The thumb presses this button to unlock a utility knife's blade and then slides it 28 mm, gloved or bare, with up to 15 N of press. It is fixed for good to a steel spring finger 0.7 mm thick through a slot of 4.4 × 1.8 mm; measured from the finger's upper face at that slot, the flat of the handle's spine lies 4.6 mm higher and has an opening 3.8 mm wide for the button to pass. The finger may go down only about 1.1 mm before the button must land on the spine, tilting by 2.9° as it does, and 500,000 are needed a year.

Zinc die casting gives the ribs, neck and stud in one pull, and zinc is soft enough to stake, so no fastener is needed.

The neck is 3 mm wide at the head, 0.4 mm clear of the opening on each side, and 6.2 mm high, which leaves 1.6 mm between head and spine. A rounded rocker across the underside hangs 0.6 mm lower. It lands first, after a little over 1 mm, and its round face still meets the spine squarely when the button tilts, so a hard thumb loads the handle and not the spring.

The head is 13 × 8 mm and 4 mm high, with seven rounded ribs across a crowned top for grip along the slide.

The stud is cast at 4.25 × 1.65 mm to drop into the slot, and 2.2 mm long. Staking swells it to fill the slot and forms a head 0.8 mm thick that overlaps the slot by 0.35 mm all round.

CAD program (CadQuery, mm):

```python
"""Button. Origin under the neck, z up. Before it is staked, its stud is thinner and longer."""

import math
import cadquery as cq

BLADE_H = 18.9
EDGE_Y = -9.2
BACK_Y = EDGE_Y + BLADE_H
RELIEF_Y = 15.1
OUTER_DRAFT = 2
SHEET = 0.7
BEND_R = 1.05
PLAY = 0.1
TOP_BEND_Y = BACK_Y + PLAY - BEND_R
TOP_Y = TOP_BEND_Y + BEND_R + SHEET
BUTTON_L = 13
BUTTON_H = 4
BUTTON_CROWN = 1.1
BUTTON_GAP = 1.6
BUTTON_EDGE_R = 0.5
GRIP_RIBS, GRIP_PITCH, GRIP_DEPTH, NECK_L = 7, 1.9, 0.6, 5.8
BUTTON_W, NECK_W = 8, 3
ROCKER_R, ROCKER_H, ROCKER_W = 1.5, 0.6, 6.4  # under the head: it lands on the spine and spares the finger a hard thumb
STUD_L, STUD_W, STUD_PLAY, STAKE_RIM, STAKE_H = 4.4, 1.8, 0.15, 0.35, 0.8  # staking swells the stud to fill its slot
NECK_H = RELIEF_Y + BUTTON_GAP - TOP_Y


def slot_area(length, width):
    return (length - width) * width + math.pi * width**2 / 4


staked = True

crown = (BUTTON_L**2 / 4 + BUTTON_CROWN**2) / (2 * BUTTON_CROWN)
cast_stud, stud, head = ((STUD_L + more, STUD_W + more) for more in (-STUD_PLAY, 0, 2 * STAKE_RIM))
grip = []
for k in range(-GRIP_RIBS, GRIP_RIBS + 1):  # grooves and crests in turn, along the crown
    reach, radius = (crown - GRIP_DEPTH, 0.3) if k % 2 else (crown + 0.2, 0.7)
    turn = k * GRIP_PITCH / 2 / crown
    grip.append((reach * math.sin(turn), NECK_H + BUTTON_H - crown + reach * math.cos(turn), radius))

# the grip's outline, each corner rounded by its radius
corners = [(-BUTTON_L, 0), *grip, (BUTTON_L, 0)]
outline = cq.Workplane("XZ").moveTo(-BUTTON_L, 0)
for before, (x, y, radius), after in zip(corners, grip, corners[2:]):
    corner = cq.Vector(x, y, 0)
    back = cq.Vector(before[0] - x, before[1] - y, 0).normalized()
    ahead = cq.Vector(after[0] - x, after[1] - y, 0).normalized()
    half = back.getAngle(ahead) / 2
    start = corner + back * (radius / math.tan(half))
    middle = corner + (back + ahead).normalized() * (radius / math.sin(half) - radius)
    end = corner + ahead * (radius / math.tan(half))
    outline = outline.lineTo(start.x, start.y).threePointArc((middle.x, middle.y), (end.x, end.y))
crowned = outline.lineTo(BUTTON_L, 0).close().extrude(BUTTON_W, both=True)

button = (
    cq.Workplane("XY", origin=(0, 0, NECK_H))
    .placeSketch(cq.Sketch().rect(BUTTON_L, BUTTON_W).vertices().fillet(1.5))
    .extrude(BUTTON_H + 1, taper=OUTER_DRAFT)
    .intersect(crowned)
)
# round the sides' lower and upper rims, not the seams that run up the corners
button = (
    button.faces()
    .filter(lambda f: 0 < f.normalAt().z < 0.1)
    .edges()
    .filter(lambda e: abs(e.startPoint().z - e.endPoint().z) < BUTTON_H / 2)
    .fillet(BUTTON_EDGE_R)
)

rocker = (
    cq.Workplane("XZ", origin=(0, 0, NECK_H - ROCKER_H + ROCKER_R))
    .circle(ROCKER_R)
    .extrude(ROCKER_W / 2, both=True)
)
neck = (
    cq.Workplane("YX", origin=(0, 0, NECK_H))  # facing down
    .placeSketch(cq.Sketch().rect(NECK_W, NECK_L).vertices().fillet(0.5))
    .extrude(NECK_H, taper=1)
)
button = button.union(rocker).union(neck)

if staked:
    button = button.union(cq.Workplane("XY").slot2D(*stud).extrude(-SHEET))
    button = button.union(cq.Workplane("XY", origin=(0, 0, -SHEET)).slot2D(*head).extrude(-STAKE_H))
else:
    cast_h = (SHEET * slot_area(*stud) + STAKE_H * slot_area(*head)) / slot_area(*cast_stud)
    button = button.union(cq.Workplane("XY").slot2D(*cast_stud).extrude(-cast_h))

result = button
```
